The rotor core of a 3000 rpm servo motor is two packs, each 27 mm long and of 54 equal sheets. Please design the sheet. With 108 in a motor, that makes 2,160,000 a year.

It presses on a 16.02 h6 shaft with one keyway, 2.5 wide, its floor 6.8 from the axis. Eight arc magnets lie round it, their backs at radius 12.02 and each spanning 40.5°; they are glued and taped, and must be evenly spaced.

The two packs go on back to back, in the same keyway, and their poles must then stand 7.5° apart to smooth the cogging. At each outer end lies a balance ring with eight 2 mm holes on a 22 circle, the first in line with the keyway. Torque reaches 3.82 N m. The sheets of a pack must hold together before they reach the shaft.

Over two million flat blanks a year call for a progressive die. The material is M400-50A electrical steel, and 27 / 54 gives 0.5 mm.

The bore is 16 +0.018/-0.035, about 0.02 tight on the shaft in the mean. A tab 2.46 wide reaches in to radius 7, so it clears the keyway's floor by 0.2. It clocks the pack, and takes the torque where the fit comes out loose.

The rim is 24 across. Eight ribs, 0.76 wide and 0.5 high, stand in the 0.94 gaps between the magnets and space them. The whole pole pattern lies 3.75° beside the tab. Turn one pack over, and the two patterns stand 7.5° apart; one blank does for both.

Four dimples, 1.2 across and 0.25 deep, lock each sheet to the next with 0.02 of grip. They lie at radius 10.8, at 45° to the tab, which leaves 0.6 of steel between them and the rim.

With dimples in every sheet, the die would also lock each pack to the one before it, and give an endless column. So one sheet in 54 differs: in the one that comes to lie against the balance ring, the four dimples are punched right through, as 1.2 holes. These still grip the next sheet's dimples, and the packs come apart. Those dimples end 0.25 short of the outer face, so the balance ring lies flat. The die needs four punches for the holes, which come in at every 54th stroke.

The program builds both sheets: the one with holes is end_lamination, and the result is the one with dimples, of which a pack has 53.

The model, in CadQuery:

```python
"""Rotor lamination."""

from math import cos, radians, sin
import cadquery as cq

CORE_KEYWAY_W = 2.5
SHEET = 0.5
DIMPLE_D, DIMPLE_H, DIMPLE_GRIP = 1.2, 0.25, 0.02  # the die presses each sheet's dimples into the last one's
POLES, SKEW = 8, 7.5
CORE_D = 24
CORE_BORE = 16
CORE_RIB = (0.76, 0.5)
CORE_KEY_W, CORE_KEY_TIP, ROTOR_DIMPLE_R = CORE_KEYWAY_W - 0.04, 7, 10.8


def polar(r, angle):
    return r * cos(radians(angle)), r * sin(radians(angle))


def quarters(r, angle):
    return [polar(r, angle + 90 * k) for k in range(4)]


ROTOR_DIMPLES = quarters(ROTOR_DIMPLE_R, 45)


def rotor_sheet():
    """The poles lie half the skew beside the key: two packs put back to back on one keyway stand the whole skew apart."""
    ring = cq.Workplane("XY").circle(CORE_D / 2).circle(CORE_BORE / 2).extrude(SHEET)
    # ribs that space the magnets
    rib = (
        cq.Workplane("XY")
        .box(2 * CORE_RIB[1], CORE_RIB[0], SHEET, centered=(True, True, False))
        .edges("|Z")
        .fillet(0.25)
        .val()
    )
    ribs = (
        cq.Workplane("XY")
        .polarArray(CORE_D / 2, 180 / POLES + SKEW / 2, 360, POLES)
        .eachpoint(lambda loc: rib.moved(loc))
    )
    key = (
        cq.Workplane("XY")
        .box(CORE_KEY_W, CORE_KEY_W, SHEET, centered=(False, True, False))
        .edges("|Z")
        .fillet(0.25)
        .translate((CORE_KEY_TIP, 0, 0))
    )
    return ring.union(ribs).union(key)


sheet = rotor_sheet()
points = ROTOR_DIMPLES

dimples = (
    cq.Workplane("XY")
    .workplane(offset=SHEET)
    .pushPoints(points)
    .circle((DIMPLE_D + DIMPLE_GRIP) / 2)
    .extrude(DIMPLE_H)
)
hollows = cq.Workplane("XY").pushPoints(points).circle(DIMPLE_D / 2).extrude(DIMPLE_H)
lamination = sheet.union(dimples).cut(hollows)

result = lamination
```
